We need the pinion that drives a robot's sliding deck through a rack. Heights are from the mounting face of the upright planetary reducer.

- Reducer shaft: 14 mm, ending at 35 mm, with an M5 thread in its end. A collar of 19 mm diameter ends at 5 mm.
- Key: 5 mm wide, standing out 2 mm, from 13 to 34 mm.
- Rack: module 1.5, 20°, lying between 36 and 44 mm, its pitch line 19.5 mm from the shaft axis.
- The deck's underside slides past at 44 mm; nothing may touch it.

Torque is 6 Nm rated and 14.3 Nm at peak, in both directions, at up to 300 rpm. The pinion must not creep along the shaft. It runs in an open, dry warehouse machine. Quantity: 600 a year.

The rack lies above the end of the shaft, so the teeth cannot sit round the shaft itself. I put them on top of a 24 mm hub, 30 mm long, which stands on the reducer's collar and covers the whole key.

A pitch radius of 19.5 mm gives 26 teeth. They are 8 mm wide, from 35 to 43 mm, which leaves 1 mm under the deck and 7 mm in mesh. At peak the tooth force is 14.3/0.0195 = 730 N, or about 200 MPa at the root. That suits hobbed, case-hardened 16MnCr5.

A recess of 20 mm, 7.8 mm deep, hides an end screw and washer below the deck. Its floor lies 0.2 mm above the shaft end, so the washer clamps the hub on to the collar and not the shaft. The bore is ground after hardening.

CAD program (build123d, mm):

```python
"""Shift pinion. z = 0 is the underside of its teeth, 35 mm above the reducer's mounting face."""

import math
from collections import namedtuple
from build123d import *

Gear = namedtuple("Gear", "module teeth wide bore key")
SHIFT_PINION = Gear(1.5, 26, 8, 14, 5)
BACKLASH = 0.06
KEYWAY = {3: (1.2, 1.4), 5: (2, 2.3), 6: (2.5, 2.8)}  # DIN 6885: how far the key stands out; depth in the hub
SHIFT_HUB = (24, 30)
SHIFT_RECESS = (20, 7.8)  # an end screw in it draws the shift pinion's hub on to the reducer's collar


def radius(gear):
    return gear.module * gear.teeth / 2


X, Y, Z = Vector(1, 0, 0), Vector(0, 1, 0), Vector(0, 0, 1)
CUT = Mode.SUBTRACT


def outline(corners, grow=0):
    """A flat face through corners (u, v) or (u, v, radius), grown all round by `grow`."""
    points = [Vector(*c[:2]) for c in corners]
    sense = math.copysign(1, sum(p.cross(q).Z for p, q in zip(points, points[1:] + points[:1])))
    runs = []
    for k, corner in enumerate(corners):
        back, on = ((points[(k + step) % len(points)] - points[k]).normalized() for step in (-1, 1))
        half, middle = math.acos(back.dot(on)) / 2, (back + on).normalized()
        out = grow * math.copysign(1, on.cross(back).Z * sense)
        tip = points[k] - middle * (out / math.sin(half))
        r = max(corner[2] + out, 0.3) if len(corner) > 2 else 0
        runs.append((tip + back * (r / math.tan(half)), tip + middle * (r / math.sin(half) - r), tip + on * (r / math.tan(half))))
    edges = []
    for run, after in zip(runs, runs[1:] + runs[:1]):
        if (run[0] - run[2]).length > 1e-6:
            edges.append(Edge.make_three_point_arc(*run))
        if (run[2] - after[0]).length > 1e-6:
            edges.append(Edge.make_line(run[2], after[0]))
    return Face(Wire(edges))


def rect(u0, u1, v0, v1, r=0):
    return [(u, v, r) if r else (u, v) for u, v in ((u0, v0), (u1, v0), (u1, v1), (u0, v1))]


def disc(d, u=0, v=0):
    return Pos(u, v) * Face(Wire.make_circle(d / 2))


def plane(axis, at):
    """Sketches lie in (y, z) across X, in (x, z) across Y and in (x, y) across Z."""
    return Plane(axis * at, Y if axis == X else X, -Y if axis == Y else axis)


def pad(shape, axis, start, end, mode=Mode.ADD):
    """Extrudes a sketch, or a list of corners, along an axis."""
    face = outline(shape) if isinstance(shape, list) else shape
    extrude(plane(axis, start) * face, amount=end - start, dir=axis, mode=mode)


def turned(profile, at=Location(), mode=Mode.ADD):
    """Revolves corners (r, z) about the Z of a place."""
    revolve(at * (Plane.XZ * outline(profile)), Axis(at.position, Plane(at).z_dir), mode=mode)


def gear_sketch(gear):
    """Involute teeth of 20 degrees, the first one on +X."""
    m, angle = gear.module, math.radians(20)
    base, root, tip = radius(gear) * math.cos(angle), radius(gear) - 1.25 * m, radius(gear) + m

    def half_tooth(r):
        roll = math.acos(min(base / r, 1))
        return (math.pi / 2 - BACKLASH) / gear.teeth + math.tan(angle) - angle - math.tan(roll) + roll

    low = max(base, root + 0.3 * m)
    flank = [(r, half_tooth(r)) for r in (low + (tip - low) * f for f in (0, 0.4, 1))]
    foot = min(half_tooth(low) + 0.25 * m / root, 0.9 * math.pi / gear.teeth)
    waist = (0.6 * root + 0.4 * low, 0.6 * half_tooth(low) + 0.4 * foot)
    edges = []
    for k in range(gear.teeth):
        def at(r, turn):
            turn += 2 * math.pi * k / gear.teeth
            return Vector(r * math.cos(turn), r * math.sin(turn))
        up, down = [at(r, -t) for r, t in flank], [at(r, t) for r, t in reversed(flank)]
        edges += [Edge.make_three_point_arc(at(root, -foot), at(waist[0], -waist[1]), up[0]), Edge.make_three_point_arc(*up), Edge.make_line(up[2], down[0]),
                  Edge.make_three_point_arc(*down), Edge.make_three_point_arc(down[2], at(*waist), at(root, foot)),
                  Edge.make_line(at(root, foot), at(root, 2 * math.pi / gear.teeth - foot))]
    return Face(Wire(edges))


def gear_bore(gear, low, recess=None, bore=None):
    """Corners (r, z) of the bore with its lead-ins, from the top down; recess: diameter and depth of a counterbore."""
    r, floor = (bore or gear.bore) / 2, gear.wide - (recess[1] if recess else 0)
    mouth = [(recess[0] / 2, gear.wide), (recess[0] / 2, floor)] if recess else []
    return [*mouth, (r + 0.5, floor), (r, floor - 0.5), (r, low + 0.5), (r + 0.5, low)]


gear = SHIFT_PINION
hub = SHIFT_HUB
recess = SHIFT_RECESS

low = -hub[1] if hub else 0
with BuildPart() as part:
    pad(gear_sketch(gear), Z, 0, gear.wide)
    if hub:
        pad(disc(hub[0]), Z, low, 0)
    turned([(0, gear.wide), *gear_bore(gear, low, recess), (0, low)], mode=CUT)
    if gear.key:
        pad(rect(0, gear.bore / 2 + KEYWAY[gear.key][1], -gear.key / 2, gear.key / 2), Z, low, gear.wide, CUT)

result = part.part
```
